Fingers hook under this bar to lift a pool robot out of the water, pulling up with as much as 250 N, and it must be comfortable in a wet hand. It closes the underside of an ASA deck, which offers two flat lands in one plane: taking the middle of the bar's joint as datum, one lies 4.5 to 7.5 mm ahead of it and the other 4.9 to 7.1 mm behind, with open space between them and 110.8 mm of room from end to end. Over that space the deck's skin slopes down toward the front: it lies about 4.5 mm above the lands' plane at the datum, and only 0.5 mm above it at the front land's inner edge. The opening's sill lies 34.5 mm below the lands and about 30 mm must stay clear; the bar sees sun and chlorinated water, and 20,000 are made a year.

The pull presses the bar up against its two lands, so the joint mainly has to keep it in place and make bar and deck act as one closed beam. Moulding it in ASA, like the deck, lets the two be welded.

It is a trough 110 mm long, 15 wide and 5 deep with 2.5 mm walls. The lower edges are rounded to 4 mm where the fingers bear, and 29.5 mm stays clear to the sill. A solid bar would be thick enough to sink in moulding.

The floor spans 10 mm between its walls. With 250 N over an 80 mm hand, the bending moment is 3.1 × 10 / 8 = 3.9 N mm per mm, and the stress 6 × 3.9 / 2.5² = 3.7 MPa.

Two cross ribs stand 1.6 mm above the joint and drop between the lands with about 0.3 mm of play. They locate the bar for welding.

The model, in build123d:

```python
"""Grip bar. Welded under the deck, with which it makes a closed beam that is round where the fingers bear"""

from build123d import *

WALL = 2.5
RIB = 1.6
DRAFT = 1
BAR_L = 110
BAR_W = 15
BAR_H = 5
BAR_ROUND = 4


def raised(outline, z0, z1, draft=DRAFT):
    """The outline lies at z0, and narrows by the draft on its way up or down to z1."""
    face = outline.faces()[0]
    face, rise = face if face.normal_at().Z > 0 else -face, (0, 0, abs(z1 - z0))
    solid = Solid.extrude_taper(face, rise, draft) if draft else Solid.extrude(face, rise)
    return Pos(0, 0, z0) * (solid if z1 > z0 else solid.mirror(Plane.XY))


def slab(x0, x1, y0, y1, z0, z1, corner=0, draft=DRAFT):
    """A drafted block with round corners, of the given size at z0."""
    with BuildSketch() as outline:
        with Locations(((x0 + x1) / 2, (y0 + y1) / 2)):
            Rectangle(abs(x1 - x0), abs(y1 - y0))
        if corner:
            fillet(outline.vertices(), corner)
    return raised(outline.sketch, z0, z1, draft)


def across(points, x0, x1):
    """A side outline of points y, z, run straight across from x0 to x1."""
    return Solid.extrude(Face(Wire.make_polygon([(x0, y, z) for y, z in points])), (x1 - x0, 0, 0))


def handed(*shapes):
    """The shapes and their mirror images on the robot's other side."""
    return [*shapes, *(shape.mirror(Plane.YZ) for shape in shapes)]


def bar_body(inset):
    with BuildPart() as part:
        add(slab(inset - BAR_L / 2, BAR_L / 2 - inset, inset - BAR_W / 2, BAR_W / 2 - inset, 0, inset - BAR_H, BAR_ROUND + 1 - inset))
        fillet(part.faces().sort_by(Axis.Z)[0].edges(), BAR_ROUND - inset)
    return part.part


tongue = across([(-5.5, -3), (-5.5, 0), (-4.3, 0), (-4.3, 0.3), (-2.7, 1.6), (4.6, 1.6), (4.6, 0), (5.5, 0), (5.5, -3)], 0, BAR_L / 2)  # locates it between the deck's two lands; the front is at -y, where the bevel clears the deck's sloping skin
with BuildPart() as bar:
    add(bar_body(0))
    add(bar_body(WALL), mode=Mode.SUBTRACT)
    add(handed(tongue & slab(BAR_L / 3, BAR_L / 3 + RIB, -BAR_W, BAR_W, -3, 2)))

result = bar.part.solid()
```
